Falling chips and careless hands threaten two switch connectors on the side of a clamping block. Design a cover for them, 500 a year, removable with one hand tool whenever the switches are set.

Datum: centre of the block's underside, connectors toward -Y. They stand at X ±22.5, Z 57.5 and reach Y -90.9; their cables leave downward. The switches are held in a steel plate 77.6 mm long, with its top at Z 63.3 and its front at Y -52.4. An M5 screw at its centre can hold the cover too. Washers 10 mm across sit on that front and can shift 4 mm along X. Behind, the block's side leans in at 30 degrees from Y -70 at Z 26.3. A grease nipple is sunk in that side at X 37.8, Z 44.5, in a cup 20.6 mm across at its mouth; it may be covered, since a nipple on the block's +X end feeds the same gallery. Neighbouring equipment starts at Y -110. Coolant is constant, and someone will lean on it.

Constant coolant on bare sheet points to stainless 304. It is 1.5 mm thick, laser-cut and bent, with 1.5 mm inner radii.

A roof and two cheeks form a channel 81.6 mm wide that goes over the plate. It reaches Y -92.5, just past the connectors, and stays open below and at the end for the cables.

A tab 19 mm wide bends down from the roof and lies under the plate's M5 screw. It clears the washers by 4 mm even when both switches are set fully inward. The tab alone would bend under a hand on the roof, so the cheeks' rear edges are cut to the block's 30 degree lean and bear on its side. Their lower corners, where a hand may touch, are rounded to 3 mm. The +X cheek crosses the mouth of the grease cup, so it bears only above Z 53, on the upper 10 mm of its sloping edge.

The part in FreeCAD (millimetres):

```python
"""Guard. Its cheeks bear on the body's leaning side, so that a hand on the roof doesn't bend the tab."""

from math import radians, sqrt, tan

import FreeCAD as App
import Part
from FreeCAD import Vector

SIZE = 140
HALF = SIZE / 2
UPRIGHT, LEAN = 26.3, 30
SWITCH_Z = 57.5
PLATE_H = 11.6
PLATE_T = 6.4
PLATE_Y = 46
PLATE_HOLE = 5.5
GUARD_W, GUARD_H, GUARD_T, GUARD_R, GUARD_Y, GUARD_LIP_Y, GUARD_CORNER = 81.6, 22.6, 1.5, 1.5, 92.5, 47.8, 3
GUARD_TOP = SWITCH_Z + PLATE_H / 2 + GUARD_T
GUARD_NOTCH_W, GUARD_NOTCH_Y, TAB_W, TAB_Z = 28, 56.1, 19, 52.3


def side_y(z):
    """Half the body's width at height z of the leaning side."""
    return HALF - (z - UPRIGHT) * tan(radians(LEAN))


outer, low, tab_y = GUARD_R + GUARD_T, GUARD_TOP - GUARD_H, PLATE_Y + PLATE_T
knee = GUARD_TOP - outer


def bent_sheet(start, side, foot, width):
    """Sheet that runs along the top from x = start, bends down at x = side and ends at z = foot."""
    x, inner = side - outer, side - GUARD_T

    def bend(r):
        return Vector(x + r / sqrt(2), 0, knee + r / sqrt(2))

    profile = Part.Wire([
        Part.LineSegment(Vector(start, 0, GUARD_TOP), Vector(x, 0, GUARD_TOP)).toShape(),
        Part.Arc(Vector(x, 0, GUARD_TOP), bend(outer), Vector(side, 0, knee)).toShape(),
        Part.LineSegment(Vector(side, 0, knee), Vector(side, 0, foot)).toShape(),
        Part.LineSegment(Vector(side, 0, foot), Vector(inner, 0, foot)).toShape(),
        Part.LineSegment(Vector(inner, 0, foot), Vector(inner, 0, knee)).toShape(),
        Part.Arc(Vector(inner, 0, knee), bend(GUARD_R), Vector(x, 0, GUARD_TOP - GUARD_T)).toShape(),
        Part.LineSegment(Vector(x, 0, GUARD_TOP - GUARD_T), Vector(start, 0, GUARD_TOP - GUARD_T)).toShape(),
        Part.LineSegment(Vector(start, 0, GUARD_TOP - GUARD_T), Vector(start, 0, GUARD_TOP)).toShape(),
    ])
    return Part.Face(profile).extrude(Vector(0, -width, 0))


# the cheeks, which reach a little way into the roof
outline = Part.makePolygon([
    Vector(0, -GUARD_Y, low),
    Vector(0, -side_y(low), low),
    Vector(0, -side_y(knee), knee),
    Vector(0, -side_y(knee), GUARD_TOP + 1),
    Vector(0, -GUARD_Y, GUARD_TOP + 1),
    Vector(0, -GUARD_Y, low),
])
cheek = Part.Face(outline).extrude(Vector(GUARD_W, 0, 0))
cheek = cheek.makeFillet(GUARD_CORNER, [e for e in cheek.Edges
                                        if e.CenterOfMass.z < low + 0.01 and abs(e.Length - GUARD_W) < 0.01])
cheek = cheek.common(bent_sheet(GUARD_W / 2 - 2 * outer, GUARD_W / 2, low - 1, GUARD_Y + 1))
other_cheek = cheek.mirror(Vector(0, 0, 0), Vector(1, 0, 0))

# the roof, with a notch for the tab
roof_w = GUARD_W - 2 * outer
roof = Part.makeBox(roof_w, GUARD_Y - GUARD_LIP_Y, GUARD_T,
                    Vector(-roof_w / 2, -GUARD_Y, GUARD_TOP - GUARD_T))
roof = roof.cut(Part.makeBox(GUARD_NOTCH_W, GUARD_NOTCH_Y, 3 * GUARD_T,
                             Vector(-GUARD_NOTCH_W / 2, -GUARD_NOTCH_Y, GUARD_TOP - 2 * GUARD_T)))
roof = roof.makeFillet(GUARD_R, [e for e in roof.Edges
                                 if abs(e.Vertexes[0].Z - e.Vertexes[-1].Z) > GUARD_T / 2
                                 and e.CenterOfMass.y > -GUARD_NOTCH_Y - 1])

# the tab that the plate's screw holds
tab = bent_sheet(-GUARD_NOTCH_Y, -tab_y, TAB_Z, TAB_W)
tab = tab.rotated(Vector(0, 0, 0), Vector(0, 0, 1), 90).translated(Vector(-TAB_W / 2, 0, 0))
tab = tab.cut(Part.makeCylinder(PLATE_HOLE / 2, 3 * GUARD_T,
                                Vector(0, -tab_y + GUARD_T, SWITCH_Z), Vector(0, -1, 0)))

result = roof.multiFuse([cheek, other_cheek, tab]).removeSplitter()
Part.show(result)
```
